Each blade of a folding two-blade propeller swings on an upright pin. The pins are fixed in a hub below, and this part holds their upper ends so that they do not bend. Datum: rotor axis, at the underside of this part.

- Pins at x = ±38. Each has a 10 mm shoulder at z = 0 and an 8 mm spigot above it, which is cut 0.1 mm shorter than this part's thickness.
- An M5 screw and washer on each spigot clamp this part down.
- Between the pins a hub block, 45 × 30 mm, also reaches z = 0.
- Each blade's pull puts 1.9 kN outward on the pin's upper end at 3700 rpm.
- Blade eyes, 30 mm wide, turn underneath.
- It comes off whenever a blade is changed.
- It must not upset the balance. Outdoor use; 3,600 a year.

The two pulls are equal and opposite, so the part is a flat tie between two holes. I laser-cut it from 4 mm 6061-T6 plate.

It is 98 × 30 mm, as wide as the hub block and the blade eyes. At a pin the net section is (30 − 8) × 4 = 88 mm², which gives 22 MPa. About 3.1 mm of spigot bears in the hole after both lead-ins: 1,900 / (8 × 3.1) = 77 MPa. The 7 mm of metal outside each hole shears at 34 MPa. All are low, which suits a load that returns with every flight.

A laser-cut hole is too rough and tapered to share load with a ground-size pin. Both 8 mm holes are therefore reamed in one jig, which also keeps their spacing. A small lead-in helps the plate down over both spigots together.

The corners are cut back 8 mm and rounded, the same at both ends, so the plate stays in balance whichever way round it is fitted.

The part in OpenSCAD (millimetres):

```openscad
// Propeller top plate.

$fn = 96;

PIVOT_R = 38;
PROP_HUB_W = 30;
TOP_PLATE_T = 4;
PIVOT_SPIGOT = 8;
SIGNS = [-1, 1];
eps = 0.01;

// Reamed H7, with a lead-in.
module dowel_hole(d, depth) {
    wide = d + 0.8;
    narrow = d - 0.2;
    translate([0, 0, -eps]) {
        cylinder(d = d, h = depth + 2 * eps);
        cylinder(d1 = wide + 2 * eps, d2 = narrow, h = (wide - narrow) / 2 + eps);
    }
}

// A polygon with rounded corners.
module outline(points, radius) {
    offset(r = radius) offset(delta = -radius) polygon(points);
}

module prop_hub_outline() {
    end = PIVOT_R + 11;
    w = PROP_HUB_W / 2;
    outline([
        [end, w - 8], [end - 8, w], [8 - end, w], [-end, w - 8],
        [-end, 8 - w], [8 - end, -w], [end - 8, -w], [end, 8 - w]
    ], 4);
}

module pivot_holes(d, depth) {
    for (s = SIGNS)
        translate([s * PIVOT_R, 0, 0]) dowel_hole(d, depth);
}

difference() {
    linear_extrude(TOP_PLATE_T) prop_hub_outline();
    pivot_holes(PIVOT_SPIGOT, TOP_PLATE_T);
}
```
